Small job, but there are eight in each machine, so 3,200 a year: a bracket that holds the thin wall of a screw trough to an upright 8 mm plate.

Wall and plate meet at a right angle. The wall is 1 mm sheet with a 4 mm hole, centred 10 mm from the plate's face. The plate has an M3 thread 11 mm from the wall's inner face, at the same height. The bracket sits in the inner corner, where loose M3 screws slide past. The fitter can reach the wall only from outside, and can't hold anything behind it.

Worst load: someone leans on the trough's outer edge with 100 N, which pulls the wall away from the plate with about 130 N at one bracket.

Nothing can be held behind the wall, so the bracket itself must carry the thread. In 3 mm sheet an M3 thread has six turns, and that sets the thickness. The other leg gets a 3.4 mm clearance hole for a screw into the plate.

The 130 N pull bends the leg on the plate. The lever from the middle of the trough's 1 mm wall to the screw is 11.5 mm. With 11.6 mm of width left beside the hole, the stress is about 86 MPa, well below the 205 MPa yield of stainless 304.

The legs are 15 and 16 mm long, so 5 mm remains beyond each hole's centre, and the bracket is 15 mm high. It is laser-cut and folded with a 3 mm inside radius. Both holes are drilled after folding, so that their distances are taken from the finished faces. Tumbling removes the burrs that a passing screw could catch on.

The model, in CadQuery:

```python
"""Angle bracket."""

import cadquery as cq

CLEAR = {3: 3.4, 4: 4.5, 5: 5.5}
ANGLE_T, ANGLE_H, ANGLE_LEGS, ANGLE_HOLES = 3, 15, (15, 16), (10, 11)

angle = (
    cq.Workplane("XY")
    .polyline([
        (0, 0),
        (ANGLE_LEGS[0], 0),
        (ANGLE_LEGS[0], ANGLE_T),
        (ANGLE_T, ANGLE_T),
        (ANGLE_T, ANGLE_LEGS[1]),
        (0, ANGLE_LEGS[1]),
    ])
    .close()
    .extrude(ANGLE_H / 2, both=True)
    .edges(cq.selectors.NearestToPointSelector((0, 0, 0)))
    .fillet(2 * ANGLE_T)
    .edges(cq.selectors.NearestToPointSelector((ANGLE_T, ANGLE_T, 0)))
    .fillet(ANGLE_T)
)
angle = angle.cut(cq.Workplane("XZ", origin=(ANGLE_HOLES[0], 0, 0)).circle(3 / 2).extrude(-ANGLE_T))
angle = angle.cut(cq.Workplane("YZ", origin=(0, ANGLE_HOLES[1], 0)).circle(CLEAR[3] / 2).extrude(ANGLE_T))

result = angle
```
